The housing of a two-jaw gripper holds the servo and guides the jaws. Heights are from the tool flange, and the centre is the tool axis.

- Flange, 82 mm across: M3 threads at (±13, ±25); 3 mm pins, 4 proud, at (−28, 14) and (24, −18).
- Servo: 40 × 20 × 26.5, from 0.5 up, its middle at x = 10 and its output on the axis. Lugs at 18 to 20.5, holes 49.5 × 10 apart. The lead leaves the long side at (8, 10), 8 up, rises to 19 and turns down to a plug in the flange at (0, 16.5), which is 10 × 5 and stands 4 proud.
- A 20 mm horn disc at 29 to 32 carries a pinion, 27.6 mm over its teeth, at 32 to 39.
- Two racks run along x beside the pinion, out to y = ±18, at 32 to 39.
- The jaws slide on two 4 × 80 steel rods at y = ±10.5, height 43.2. Each jaw's back moves from 13.5 to 35.5 off centre and needs a stop.
- Load: 2 kg held 61 mm up, 100 N grip.
- Annual need: 50.

Rods and servo set the layout. The body is 80 mm long, as long as the rods, and narrows from 64 mm at the flange to 43 mm at the front.

At each end an ear 4.3 mm thick holds both rods, which are glued in. Its inner face is 35.7 mm from the centre, so it also stops the jaw 0.2 mm past full travel.

The servo goes in from the flange side and is screwed through its lugs from there. Once the gripper is mounted, the flange covers it. Above it a trough 36.4 mm wide guides the racks' backs with 0.2 mm to spare, and its floor lies 0.3 mm under them.

The four M3 heads sit 6 mm above the flange in slots outside the trough. A key reaches them from the front with the jaws in place. The 2 kg load puts 19.6 × 0.061 = 1.2 N m on this joint, little for four M3 screws.

I print it in PETG, standing on one end, so the rod holes are upright and come out round.

The model, in build123d:

```python
"""Gripper body. The flange's face, from which the brief counts heights, is at Z = 57."""

from functools import cache
from math import acos, atan2, cos, degrees, pi, radians, sin
from build123d import *

SLIP = 0.1
RUN = 0.3
LEAD_IN = 0.5
CLEARANCE = {3: 3.4, 4: 4.5, 5: 5.5, 6: 6.6}
HEAD = {3: 5.5, 4: 7, 5: 8.5}  # ISO 4762
TAPPING_PILOT = 2.3
FLANGE_Z = (48, 57)
GRIPPER_SCREWS, GRIPPER_PINS = [(x, y) for x in (-13, 13) for y in (-25, 25)], [(-28, 14), (24, -18)]
GRIPPER_SECTIONS = [(57, 40, 32, 21), (76, 40, 28, 14), (96.5, 40, 21.5, 4)]  # height, half length, half width, corner
SERVO = (40, 20, 26.5)
SERVO_LUG_Z = (75, 77.5)
SERVO_OFFSET = 10
SERVO_HOLES = (49.5, 10)
HORN = (9, 20)
HORN_Z = (84.5, 86, 89)
PINION_MODULE = 2
PINION_TEETH = 12
PINION_R = PINION_MODULE * PINION_TEETH / 2
RACK_X = (-26, 13.5)
RACK_Z = (HORN_Z[2], 96)
RACK_BACK = 18
GUIDE_ROD = (4, 80)
GUIDE_RODS = [(y, 100.2) for y in (-10.5, 10.5)]
JAW_TRAVEL = 22
JAW_FOOT = 104.4
ADD = Mode.ADD
CUT = Mode.SUBTRACT
CENTRE = [(0, 0)]
ALONG_X = Plane.YZ  # its x is Y, its y is Z


def polar(r, angle):
    return r * cos(radians(angle)), r * sin(radians(angle))


def square_of(width, height=None, at=(0, 0)):
    return [(at[0] + sx * width / 2, at[1] + sy * (height or width) / 2) for sx, sy in ((-1, -1), (1, -1), (1, 1), (-1, 1))]


def polygon(points):
    with BuildSketch() as sketch:
        Polygon(*points, align=None)
    return sketch.sketch


def octagon(half_x, half_y, corner):
    x, y = half_x - corner, half_y - corner
    return polygon([(half_x, -y), (half_x, y), (x, half_y), (-x, half_y), (-half_x, y), (-half_x, -y), (-x, -half_y), (x, -half_y)])


def contour(wheels, grow=0):
    """The outline drawn anticlockwise round circles (x, y, r); a negative r is a hollow curve."""
    wheels = [(Vector(x, y), r + grow) for x, y, r in wheels]
    normals = [atan2((b - a).Y, (b - a).X) - acos((ra - rb) / (b - a).length) for (a, ra), (b, rb) in zip(wheels, wheels[1:] + wheels[:1])]
    with BuildSketch() as sketch:
        with BuildLine():
            for k, (centre, r) in enumerate(wheels):
                start, end = normals[k - 1], normals[k]
                sweep = (end - start) % (2 * pi) if r > 0 else -((start - end) % (2 * pi))
                ThreePointArc(*[centre + Vector(cos(a), sin(a)) * r for a in (start, start + sweep / 2, end)])
                following, r_next = wheels[(k + 1) % len(wheels)]
                Line(centre + Vector(cos(end), sin(end)) * r, following + Vector(cos(end), sin(end)) * r_next)
        make_face()
    return sketch.sketch


def slot(d, a, b):
    return contour([(*a, d / 2), (*b, d / 2)])


def slab(sketch, z0, z1, mode=ADD, on=Plane.XY):
    extrude(on.offset(min(z0, z1)) * sketch, abs(z1 - z0), dir=on.z_dir, mode=mode)


def block(x, y, z, mode=ADD, on=Plane.XY):
    with Locations(on.location * Pos(sum(x) / 2, sum(y) / 2, sum(z) / 2)):
        Box(abs(x[1] - x[0]), abs(y[1] - y[0]), abs(z[1] - z[0]), mode=mode)


def boss(d, z0, z1, at=CENTRE, mode=ADD, on=Plane.XY):
    with Locations(*[on.location * Pos(x, y, (z0 + z1) / 2) for x, y in at]):
        Cylinder(d / 2, abs(z1 - z0), mode=mode)


def bore(d, z0, z1, at=CENTRE, on=Plane.XY):
    boss(d, z0, z1, at, CUT, on)


def turned(profile, at=CENTRE, mode=ADD, on=Plane.XY):
    """A profile of (radius, height), revolved at each place."""
    body = revolve(Plane.XZ * polygon(profile), Axis.Z, mode=Mode.PRIVATE)
    with Locations(*[on.location * Pos(x, y) for x, y in at]):
        add(body, mode=mode)


def seat(d, mouth, floor, at=CENTRE, on=Plane.XY, lead=LEAD_IN):
    """A bore with a lead-in at its mouth."""
    way = lead if floor > mouth else -lead
    turned([(0, mouth), (d / 2 + lead, mouth), (d / 2, mouth + way), (d / 2, floor), (0, floor)], at, CUT, on)


def locating_seats(d, mouth, floor, pair, on=Plane.XY):
    """A round seat and a short slot that points at it: together they locate two pins without binding."""
    (x0, y0), (x, y) = pair
    dx, dy = polar(0.6, degrees(atan2(y - y0, x - x0)))
    seat(d, mouth, floor, [(x0, y0)], on, lead=0.3)
    slab(slot(d, (x - dx, y - dy), (x + dx, y + dy)), mouth, floor, CUT, on)


SERVO_SCREWS = square_of(*SERVO_HOLES, (SERVO_OFFSET, 0))
GRIPPER_FRONT = GRIPPER_SECTIONS[-1][0]
GRIPPER_SEAT = FLANGE_Z[1] + 6


@cache
def make_gripper_body():
    rear, travel, floor = FLANGE_Z[1], RACK_X[1] + JAW_TRAVEL + 0.2, RACK_Z[0] - RUN
    _, end, side, corner = GRIPPER_SECTIONS[-1]
    with BuildPart() as body:
        loft([Plane.XY.offset(z) * octagon(*sizes) for z, *sizes in GRIPPER_SECTIONS], ruled=True)
        # an ear at each end holds the guide rods, and stops the jaw
        ear = polygon([(corner - side, GRIPPER_FRONT), (side - corner, GRIPPER_FRONT), (side - corner - 3, JAW_FOOT), (corner + 3 - side, JAW_FOOT)])
        for way in (-1, 1):
            slab(ear, way * travel, way * end, on=ALONG_X)
            seat(GUIDE_ROD[0] + SLIP, way * end, 0, GUIDE_RODS, ALONG_X)
        bore(CLEARANCE[3], rear, GRIPPER_SEAT, GRIPPER_SCREWS)
        for x, y in GRIPPER_SCREWS:
            slab(slot(HEAD[3] + 0.8, (x, y), (x, 1.5 * y)), GRIPPER_SEAT, GRIPPER_FRONT, CUT)
        # pockets of servo, horn and lead
        slab(polygon(square_of(SERVO_HOLES[0] + 5.8, SERVO[1] + 2 * RUN, (SERVO_OFFSET, 0))), rear, SERVO_LUG_Z[1], CUT)
        slab(polygon(square_of(SERVO[0] + RUN, SERVO[1] + 2 * RUN, (SERVO_OFFSET, 0))), rear, HORN_Z[0], CUT)
        bore(HORN[1] + 1.5, rear, floor)
        bore(2 * (PINION_R + PINION_MODULE) + 1, floor - 0.5, floor)
        block((-6.5, 11), (0, 20), (rear, 79), CUT)
        bore(TAPPING_PILOT, SERVO_LUG_Z[1], SERVO_LUG_Z[1] + 8.5, SERVO_SCREWS)
        locating_seats(3 + SLIP, rear, rear + 5, GRIPPER_PINS)
        # the trough of the racks
        block((-travel, travel), (-RACK_BACK - 0.2, RACK_BACK + 0.2), (floor, GRIPPER_FRONT), CUT)
    return body.part


result = make_gripper_body()
```
